On the drive shaft of a linear axis, a spacer has to keep a thrust ring against the bearing and give the customer's coupling hub a face to stop on.

- Shaft: steel, 35.01 across at the seat.
- It fills the 24 mm between the thrust ring, which is 56 across, and the start of the 35 mm journal.
- Hubs are knocked on at every refit. Allow 5 kN along the shaft, which the spacer must hold without creeping.
- No screw or thread may weaken the shaft.
- It stays visible and is handled with oily gloves, at -10 to 60 °C.
- 300 a year.

Since the shaft may carry neither thread nor screw, the sleeve holds by a shrink fit alone. It is turned from C45 tube, 24 long and 44 across, with a bore of 34.97. That gives 0.04 of interference.

On a wall of 4.5 the fit presses with about 44 MPa. Friction then holds 0.12 x 44 x π x 35 x 24 = 14 kN along the shaft. If the tolerances halve the interference, about 7 kN remains, still above the 5 kN asked for.

The same wall is the face on which the hub stops. Its edges are bevelled by 0.5, which also leads the warm sleeve onto the shaft. C45 takes the hoop stress of about 200 MPa without yielding. The finish is blackening, as it adds no thickness that would upset the bore.

CAD program (build123d, mm):

```python
"""Shaft sleeve. Holds the thrust ring on the bearing, and is the coupling's abutment."""

from build123d import *

lead_in = 0.5
frame_w = 165
side = frame_w / 2
drive_bearing, drive_bearing_y = (35, 100, 25, 58, 86), 66.5  # 6407: bore, outside, width, inner and outer shoulder
journal_l = 65
journal_reach = 108
journal_end = side + journal_reach
seat_over = 0.01
sleeve_d, sleeve_grip = 44, 0.04  # shrunk on warm
thrust_t = 10
bearing_face_y = drive_bearing_y + drive_bearing[2]
sleeve_y = bearing_face_y + thrust_t
sleeve_l = journal_end - journal_l - sleeve_y
ABOVE = (Align.CENTER, Align.CENTER, Align.MIN)
seat_r = drive_bearing[0] / 2 + seat_over / 2
sleeve_bore = 2 * seat_r - sleeve_grip
bore = sleeve_bore
outside = sleeve_d
height = sleeve_l
bevel = lead_in

with BuildPart() as ring:
    Cylinder(outside / 2, height, align=ABOVE)
    if bore:
        Cylinder(bore / 2, height, align=ABOVE, mode=Mode.SUBTRACT)
    if bevel:
        chamfer(ring.edges().filter_by(GeomType.CIRCLE), bevel)

result = ring.part
```
